The control cabinet stands at working height beside the alternator, on a pair of identical legs, one at each side. Please design the leg; we need 200 a year.

Heights are from the skid's pads. The steel cabinet is 634 mm wide along the set and 260 mm deep, and reaches from 990 to 1,540 mm. Each pad has four M10 threads; the leg takes the outer two, 150 mm apart across the set. They lie 35 mm outside the cabinet's side, and their middle is 125 mm behind its front.

Cable looms of 14 and 16 mm come out of the cabinet's floor and run down the inner face of one leg to the skid. They need holding on the way.

The cabinet weighs about 40 kg with its contents. Lorry braking at 0.8 g pushes it along the set with 314 N, half on each leg. It stands in moving, salty air.

The leg is a channel, laser cut and folded from 3.04 mm S235. It is welded to the cabinet and powder coated with it.

Its web is 206 mm wide and lies flat on the cabinet's side, which it overlaps by 300 mm, so the joint can take bending. The two 55 mm flanges point away from the cabinet. That leaves the inner face smooth for the cables and stiffens the leg in the direction of braking. With the foot counted as a hinge, the stress below the cabinet is 157 × 990 / 5,200 = 30 MPa.

The bottom of the web folds outward too, into a foot that reaches the pad's threads. Its two 11 mm holes are out in the open, where a spanner gets at them.

Six pairs of slots, in two columns at 190, 440 and 690 mm, take cable ties, so each loom has its own column. One part serves both sides.

The model, in OpenSCAD:

```openscad
// Control stand, drawn in its place at one side of the cabinet.
// x runs outward from the cabinet's middle, y across the set from midway between the foot's holes,
// and z up from the skid's underside, 210 below the pads.

$fn = 96;

SHEET = 3.04;
BEND_RADIUS = 3.2;  // inside, as air bending leaves it
RELIEF = 1.5;       // a relief reaches past its bend
CORNER_GAP = 0.5;   // flanges stop short of each other at a corner
CLEAR_M10 = 11;
SKID_H = 210;
MOUNT_X = [3400, 4014];  // alternator front and rear
TUBE_HOLE_X = 45;
TUBE_HOLE_Y = [690, 840];
TIE_SLOT = [20, 6];
TIE_SPAN = 22;
CABINET_Y = 890;
CABINET_W = 634;
CONTROL_BOX_Z = [1200, 1750];
CABINET_FOOT_Y = [for (y = TUBE_HOLE_Y) CABINET_Y - y];
TUBE_SPAN = (MOUNT_X[1] - MOUNT_X[0]) / 2;
STAND_TIE_Y = [-45, 45];
STAND_TIE_Z = [400, 650, 900];

STAND_W = 206;
STAND_H = CONTROL_BOX_Z[0] + 300 - SKID_H;
FLANGE = 55;
bend = BEND_RADIUS + SHEET;
eps = 0.01;

function arc(centre, r, from, to, steps = $fn / 4) =
    [for (i = [0 : steps]) let (a = from + (to - from) * i / steps)
        centre + r * [cos(a), sin(a)]];

// The section of an edge flange: x runs up the flange, y runs inward over the sheet.
module folded(depth, t) {
    polygon(concat(
        [[0, bend + 1]],
        arc([bend, bend], bend, 180, 270),
        [[depth, 0], [depth, t]],
        arc([bend, bend], BEND_RADIUS, 270, 180),
        [[t, bend + 1]]
    ));
}

// A sheet with its outer face at x = 0 and flanges toward +x on both sides and the foot.
module tray(width, height, t, depth) {
    root = bend + RELIEF;
    tip = t + CORNER_GAP;

    translate([0, bend - width / 2, bend])
        cube([t, width - 2 * bend, height - bend]);

    // foot flange
    rotate([90, 0, 0])
        linear_extrude(width - 2 * bend, center = true)
            folded(depth, t);

    for (side = [0, 1])
        mirror([0, side, 0])
            translate([0, -width / 2, 0]) {
                translate([0, 0, bend])
                    linear_extrude(height - bend)
                        folded(depth, t);

                // above a square relief both flanges run on to close the corner
                translate([root, 0, tip])
                    cube([depth - root, t, bend - tip + eps]);
                translate([root, tip, 0])
                    cube([depth - root, bend - tip + eps, t]);
            }
}

// A pair of upright slots astride the origin, through a sheet that starts at x = 0.
module tie_slots(t) {
    for (y = [-TIE_SPAN / 2, TIE_SPAN / 2])
        hull()
            for (z = [-1, 1])
                translate([-1, y, z * (TIE_SLOT[0] - TIE_SLOT[1]) / 2])
                    rotate([0, 90, 0])
                        cylinder(d = TIE_SLOT[1], h = t + 2);
}

ys = [for (y = CABINET_FOOT_Y) y - (CABINET_FOOT_Y[0] + CABINET_FOOT_Y[1]) / 2];

difference() {
    translate([CABINET_W / 2, 0, SKID_H])
        tray(STAND_W, STAND_H, SHEET, FLANGE);

    for (y = ys)
        translate([TUBE_SPAN + TUBE_HOLE_X, y, SKID_H])
            cylinder(d = CLEAR_M10, h = 20, center = true);

    for (y = STAND_TIE_Y, z = STAND_TIE_Z)
        translate([CABINET_W / 2, y, z])
            tie_slots(SHEET);
}
```
